- Two of these carry a warning light bar across an aircraft's roof. They also tie the cross bar between two fan ducts back to the roll hoop.
- Datum: the cross bar's centre. Both tubes run across the craft, square to the bracket.
- Cross bar: 28.6 mm tube.
- Roll hoop: 31.75 mm tube, its centre 100 mm aft and 42 mm below.
- Light bar: 0.75 kg, held on each bracket by two M5 screws, 22 mm apart fore and aft, their middle 35 mm forward and 32 mm above. Its underside is 42 mm above the datum.
- Load: up to 410 N of fan thrust, fore and aft, on each bracket.
- Both tubes are aluminium and already welded in place when the bracket arrives from above.
- Ten a year, outdoors.

One flat plate can do both jobs, because the tubes and the lamp's screws all cross the same upright plane squarely. I laser-cut it from 4.76 mm 6061, which welds to the tubes.

It has to drop on from above, so both tube seats are half-round notches open at the bottom, 0.4 mm over the tubes. The plate rests on both at once, which sets its height, its tilt and its place fore and aft. It can still slide along the tubes and lean sideways, so a jig sets its place across the craft and holds it square to them for welding.

Over the roll hoop the plate is only about 20 mm deep. If all 410 N passed there, 16 mm off the section's middle, it would see about 25 MPa, so the load would allow a thinner plate.

Forward of the cross bar the plate rises into a tongue with two 5.5 mm holes. Its top edge ends 41 mm above the datum, 1 mm under the lamp, so the screws carry the lamp and the edge doesn't lift it.

The part in build123d (millimetres):

```python
"""Lamp bracket. x runs aft and y up from the cross bar's centre."""

from build123d import *

GUARD_TUBE, ROLL_TUBE, RING_TUBE = [(31.75, wall) for wall in (2.5, 3.5, 1.6)]
STAY_TUBE = (28.575, 1.6)
NOTCH_PLAY = 25.4 / 64  # the notches' diameter over that of the tubes
LUG_T = 4.76
M5_HOLE = 5.5
SIDES = [-1, 1]
LEG_X = 900
ROOF_Z = 1338
DUCT_X = 800
DUCT_Z = 1380
LAMP_X = 765
LAMP_LUG_Z, LAMP_HOLES = 1412, 22


def outline(corners, radius):
    """A flat shape with rounded corners."""
    with BuildSketch() as sketch:
        with BuildLine():
            Polyline(corners, close=True)
        make_face()
        fillet(sketch.vertices(), radius)
    face = sketch.face()
    return face if face.normal_at().Z > 0 else -face


roll, lamp = (LEG_X - DUCT_X, ROOF_Z - DUCT_Z), (LAMP_X - DUCT_X, LAMP_LUG_Z - DUCT_Z)
with BuildPart() as bracket:
    with BuildSketch():
        add(outline([(-26, 0), (20, 0), (roll[0] - 26, roll[1]), (roll[0] + 26, roll[1]), (roll[0] + 20, roll[1] + 30), (10, lamp[1] + 9), (lamp[0] - 20, lamp[1] + 9), (lamp[0] - 20, lamp[1] - 10)], 3))
        Circle((STAY_TUBE[0] + NOTCH_PLAY) / 2, mode=Mode.SUBTRACT)
        with Locations(roll):
            Circle((GUARD_TUBE[0] + NOTCH_PLAY) / 2, mode=Mode.SUBTRACT)
        with Locations(*[(lamp[0] + s * LAMP_HOLES / 2, lamp[1]) for s in SIDES]):
            Circle(M5_HOLE / 2, mode=Mode.SUBTRACT)
    extrude(amount=LUG_T)

result = bracket.part
```
